- The upper arm of a bus's front suspension; the air spring stands on it.
- Datum: the inner pivot's axis. y runs outward, x along the bus; the outer pivot is at y 400.7, at the same height.
- Pivot eyes are steel sleeves, 56 outside and 50 long: at x ±130 to ±180 on the inner axis, and ±44 to ±94 on the outer one. They must become one with the arm.
- A swivel block 80 wide and 70 high swings between the outer eyes, about their axis, and reaches 28 inward of it.
- An upright damper of 64 diameter passes through the arm at y 105.
- The spring's foot is a flat disc of 120 at y 285, held by one M16 screw from below into a thread 30 deep.
- Load: 35 kN from the spring when laden, up to 3 g.
- Spray and salt; 100 a year.

The outer pivot takes 35 x 285 / 400.7 = 24.9 kN, so the worst bending is at the spring: 24.9 x 0.1157 = 2.88 kN m. The arm is 241 wide there. Plate of 40 gives 50 MPa, and 151 MPa at 3 g. Plate of 25 would reach 386 MPa, over the yield of 345.

I cut the outline from S355 by plasma. It is a flat A shape: the opening between the inner eyes lets the damper through. A notch 88 wide and 18 deep, with corners of R 12, frees the swivel block and still leaves 9.7 of plate beyond the spring's foot.

Both ends are bevelled at 41 degrees from each face down to a root of 3, so the eyes can be welded right through. The screw's head sinks into a counterbore of 26 x 17, and an M16 x 40 then engages 17. Two holes of 6.6 hold the plate on the mill and in the welding jig, close to the inner end, where bending is small.

CAD program (build123d, mm):

```python
"""Upper wishbone. Its eyes are butt-welded on from both faces, after the plate is warmed to 100 C.

y is measured from the bus's middle and z from the plate's underside: the inner pivot's axis lies at y 360, z 20."""

import math
from build123d import *

def cos(degrees):
    return math.cos(math.radians(degrees))


def tan(degrees):
    return math.tan(math.radians(degrees))


def twin(half):
    """The corners of a half outline at u > 0, and their mirror images."""
    return [*half, *((-p[0], *p[1:]) for p in reversed(half) if p[0])]


CLEAR_HOLE = {3: 3.4, 4: 4.5, 5: 5.5, 6: 6.6, 8: 9, 10: 11, 12: 13.5, 16: 17.5, 20: 22}
TOWER_GAP = 368
FRONT_TYRE = (894, 285, 210, -75)
FRONT_HUB_Z = FRONT_TYRE[0] / 2
EYE = 56
EYE_LENGTH = 50
LOWER_PIVOT, UPPER_PIVOT = (300, 335), (360, 565)
INNER_EYE, OUTER_EYE, WISHBONE = 130, 44, 40  # the plate's thickness: the air spring stands on the upper wishbone, and the lower one takes most of the braking force
TRUNNION_NOTCH = (18, 12)  # between the outer eyes, where the trunnion swings: depth, corner radius
EYE_ROOT, EYE_BEVEL = 3, 41  # the plate's ends are bevelled from both faces, so that the eyes are welded right through: root face, bevel angle
PISTON_COUNTERBORE = (26, 17)  # under the upper wishbone, DIN 974 for the piston's M16 screw: diameter, depth
JIG_HOLES = twin([(145, 440)])  # they hold a wishbone on the mill and in the welding jig, and lie where it is hardly bent
KINGPIN_Y = 850
INCLINATION = 8
TRUNNION_ARM = 72
LOWER_OUTER, UPPER_OUTER = (KINGPIN_Y - (z - FRONT_HUB_Z) * tan(INCLINATION) - TRUNNION_ARM / cos(INCLINATION) for _, z in (LOWER_PIVOT, UPPER_PIVOT))
UPPER_WISHBONE = (UPPER_PIVOT[0], UPPER_OUTER, 535)
SPRING_Y = 645
FRONT = Plane.YZ
PLAN = Plane.XY
ADD, CUT, KEEP = Mode.ADD, Mode.SUBTRACT, Mode.INTERSECT


def outline(points, grow=0):
    """A face through the corners (u, v) or (u, v, radius), offset outward by grow."""
    spots = [Vector(p[0], p[1]) for p in points]
    hand = math.copysign(1, sum(a.cross(b).Z for a, b in zip(spots, spots[1:] + spots[:1])))
    corners = []
    for k, here in enumerate(spots):
        come, go = (here - spots[k - 1]).normalized(), (spots[(k + 1) % len(spots)] - here).normalized()
        turn = math.atan2(come.cross(go).Z, come.dot(go))
        outward = (Vector(come.Y, -come.X) + Vector(go.Y, -go.X)).normalized() * hand
        convex = math.copysign(1, turn * hand)
        tip = here + outward * (grow / math.cos(turn / 2))
        radius = max(points[k][2] + grow * convex, 0.5) if len(points[k]) > 2 and points[k][2] else 0
        leg = radius * abs(math.tan(turn / 2))
        corners.append((tip - come * leg, tip - outward * (convex * radius * (1 / math.cos(turn / 2) - 1)), tip + go * leg))
    edges = []
    for (start, middle, end), following in zip(corners, corners[1:] + corners[:1]):
        if (end - start).length > 1e-6:
            edges.append(Edge.make_three_point_arc(start, middle, end))
        if (following[0] - end).length > 1e-6:
            edges.append(Edge.make_line(end, following[0]))
    return Face(Wire(edges))


def pad(plane, points, start, end, mode=ADD, grow=0):
    """Extrudes an outline on a plane from start to end along its normal."""
    extrude(plane.offset(start) * outline(points, grow), amount=end - start, dir=plane.z_dir, mode=mode)


def rounds(plane, spots, diameter, start, end, mode=ADD):
    """Extrudes a circle at each spot (u, v) of a plane."""
    discs = [plane.offset(start) * Pos(u, v) * Face(Wire.make_circle(diameter / 2)) for u, v in spots]
    extrude(discs, amount=end - start, dir=plane.z_dir, mode=mode)


def holes(plane, spots, diameter, start, end):
    rounds(plane, spots, diameter, start, end, CUT)


def wishbone(inner, outer, throat):
    edge, tip = inner + EYE / 2, outer - EYE / 2
    depth, radius = TRUNNION_NOTCH
    return [(OUTER_EYE, tip - depth, radius), (OUTER_EYE, tip), (OUTER_EYE + EYE_LENGTH, tip), (INNER_EYE + EYE_LENGTH, edge + 60, 100), (INNER_EYE + EYE_LENGTH, edge), (INNER_EYE, edge), (INNER_EYE, edge + 18, 12), (55, throat, 40)]


def wishbone_plate(inner, outer, throat):
    """Adds a wishbone's plate, with the bevels for its eyes' welds and its jig holes."""
    edge, tip, rise = inner + EYE / 2, outer - EYE / 2, (WISHBONE - EYE_ROOT) / 2
    run = rise * tan(EYE_BEVEL)
    half = [(edge, rise), (edge + run, 0), (tip - run, 0), (tip, rise)]
    pad(PLAN, twin(wishbone(inner, outer, throat)), 0, WISHBONE)
    pad(FRONT, [*half, *((y, WISHBONE - z) for y, z in reversed(half))], -TOWER_GAP / 2, TOWER_GAP / 2, KEEP)
    holes(PLAN, JIG_HOLES, CLEAR_HOLE[6], 0, WISHBONE)


diameter, depth = PISTON_COUNTERBORE
with BuildPart() as part:
    wishbone_plate(*UPPER_WISHBONE)
    holes(PLAN, [(0, SPRING_Y)], CLEAR_HOLE[16], 0, WISHBONE)
    holes(PLAN, [(0, SPRING_Y)], diameter, 0, depth)

result = part.part
```
